Background: at a robot's waist, the front skirt and the apron, both plastic, end in screw bosses. They need a firm hold on the two mast uprights behind them.

- Coordinates: x from the middle, y backward, z above the floor.
- All boss ends lie at y -88: the skirt's at x ±114, z 535, and the apron's at x ±70, z 706. They take 3.5 mm thread-forming screws from behind.
- The uprights' inner faces are at x ±81. M4 screws come inward through them at y 20, z 590 and 670.
- A socket board sits 24 mm ahead of the bosses' plane. Its leads run back through the middle at z 637 and 669.
- Knocks and pulled plugs put up to 50 N on each boss, forward or back.
- The part is fitted from the front, 2,000 times a year.

Four bosses in one plane and two uprights behind it give a flat plate with two wings. It is cut by laser from 3 mm DC01, bent twice and zinc plated.

The wings run back along the uprights' inner faces to y 30. Each has two M4 threads, so the mast's screws need no nuts inside. Because both wings lie between the uprights, the plate slides in from the front.

The plate reaches down and outward to the skirt's bosses and up to the apron's, with 3.9 mm holes for their screws. A window of 104 x 130 mm lets the socket board's leads through.

Beside that window, 20 mm of metal is left on each side. The skirt's boss is the worse case: 50 N, 43 mm below the wing, gives 2,150 N·mm. Over 20 x 3² / 6 = 30 mm³ that is 72 MPa in bending. Some twist comes on top, which the steel takes too.

CAD program (FreeCAD, mm):

```python
"""Waist plate."""

import math
import FreeCAD as App
import Part
from FreeCAD import Vector

FRONT = Vector(0, -1, 0)
RIGHT = Vector(1, 0, 0)
SIDES = (-1, 1)
SHEET = 3  # the sheet's thickness; its inside bend radius is the same
CLEAR = {2.2: 2.5, 2.9: 3.2, 3: 3.4, 3.5: 3.9, 4: 4.5, 5: 5.5, 6: 6.6}
LOWER_FRAME_Y, WAIST_Y = -140, -88
SKIRT_BOSSES = {LOWER_FRAME_Y: (122, 368), WAIST_Y: (114, 535)}  # x, z
APRON_BOSSES = {LOWER_FRAME_Y: (62, 440), WAIST_Y: (70, 706)}
MAST_X = 91
MAST_Y = 20
MAST = (20, 40)
MAST_IN = MAST_X - MAST[0] / 2
WAIST_SCREW_Z = (590, 670)


def level(z):
    return App.Placement(Vector(0, 0, z), App.Rotation())


def facing(y):
    """Placement at y, with x across and z up; its normal points to the front."""
    return App.Placement(Vector(0, y, 0), App.Rotation(RIGHT, 90))


def both(half):
    """A whole outline from its right half."""
    return [*half, *((-c[0], *c[1:]) for c in reversed(half) if c[0])]


def oblong(width, height, radius, at=(0, 0)):
    return [(at[0] + x * width / 2, at[1] + y * height / 2, radius) for x, y in ((-1, -1), (1, -1), (1, 1), (-1, 1))]


def outline(corners):
    """A face through corners (u, v, radius)."""
    points = [Vector(u, v, 0) for u, v, radius in corners]
    runs = []
    for k, (u, v, radius) in enumerate(corners):
        point = points[k]
        if not radius:
            runs.append([point])
            continue
        into = (point - points[k - 1]).normalize()
        onward = (points[(k + 1) % len(points)] - point).normalize()
        half = into.getAngle(onward) / 2
        cut = radius * math.tan(half)
        middle = point + (onward - into).normalize() * (radius / math.cos(half) - radius)
        runs.append([point - into * cut, middle, point + onward * cut])
    edges = []
    for run, following in zip(runs, runs[1:] + runs[:1]):
        if len(run) == 3:
            edges.append(Part.Arc(*run).toShape())
        edges.append(Part.LineSegment(run[-1], following[0]).toShape())
    return Part.Face(Part.Wire(edges))


def prism(placement, face, depth):
    solid = face.extrude(Vector(0, 0, depth))
    solid.Placement = placement
    return solid


(skirt_x, skirt_z), (apron_x, apron_z) = SKIRT_BOSSES[WAIST_Y], APRON_BOSSES[WAIST_Y]
low, high, narrow = WAIST_SCREW_Z[0] - 12, WAIST_SCREW_Z[1] + 12, MAST_IN - 9

plate = prism(
    facing(WAIST_Y + SHEET),
    outline(both([
        (skirt_x + 7, skirt_z - 10, 5),
        (skirt_x + 7, skirt_z + 9, 5),
        (narrow, low - 10, 3),
        (narrow, high + 8, 3),
        (apron_x + 7, high + 14, 3),
        (apron_x + 7, apron_z + 8, 4),
    ])),
    SHEET,
)
channel = prism(
    level(low),
    outline(both([
        (MAST_IN, WAIST_Y, 2 * SHEET),
        (MAST_IN, MAST_Y + 10, 0),
        (MAST_IN - SHEET, MAST_Y + 10, 0),
        (MAST_IN - SHEET, WAIST_Y + SHEET, SHEET),
    ])),
    high - low,
)
plate = plate.fuse(channel).removeSplitter()

cutters = [prism(facing(WAIST_Y + 5), outline(oblong(104, 130, 12, (0, (low + high) / 2))), 10)]
for side in SIDES:
    for x, z in ((skirt_x, skirt_z), (apron_x, apron_z)):
        cutters.append(Part.makeCylinder(CLEAR[3.5] / 2, 10, Vector(side * x, WAIST_Y + 5, z), FRONT))
for z in WAIST_SCREW_Z:
    cutters.append(Part.makeCylinder(4 / 2, 2 * MAST_X, Vector(-MAST_X, MAST_Y, z), RIGHT))

result = plate.cut(cutters).removeSplitter()
Part.show(result)
```
